In each shoulder of an outdoor display robot, a 20 × 42 × 12 ball bearing sits flush with the face of an aluminium block and must be kept from coming out. Measured from the shaft's axis, that face reaches 32 mm to the front and rear, 59 mm up and 32 mm down. A shaft collar of 26 mm diameter turns through the opening, and a hub that turns with the shaft passes 8 mm in front of the face. Someone pulling the arm sideways loads the bearing outward with up to 150 N. The shop makes twelve a year.

Only the bearing's outer ring may be touched, and there are just 8 mm before the turning hub. A flat cap of 2 mm steel sheet, cut by laser and painted, fits: with M4 button heads it stands 4.2 mm high and leaves 3.8 mm.

The 36 mm hole laps the 42 mm ring by 3 mm all round and leaves 5 mm round the shaft's collar.

Two screws are enough for 150 N, at 75 N each. They stand 27 mm to either side of the axis, which leaves 4 mm of block between the bearing's bore and the thread. The cap takes the block's full 64 mm width to reach them. It is 50 mm high, with corners rounded to 12 mm.

The part in CadQuery (millimetres):

```python
"""Bearing cap."""

import cadquery as cq

SIDES = (-1, 1)
CLEAR = {2.5: 2.9, 3: 3.4, 4: 4.5, 5: 5.5, 6: 6.6, 8: 9, 10: 11}
BLOCK_W = 64
CAP_SCREW = 27
CAP_T = 2
CAP_H = 50
CAP_HOLE = 36

cap = (
    cq.Workplane("XY")
    .box(BLOCK_W, CAP_H, CAP_T, centered=(True, True, False))
    .edges("|Z")
    .fillet(12)
    .faces(">Z")
    .workplane(origin=(0, 0, CAP_T))
    .hole(CAP_HOLE)
    .pushPoints([(s * CAP_SCREW, 0) for s in SIDES])
    .hole(CLEAR[4])
)

result = cap
```
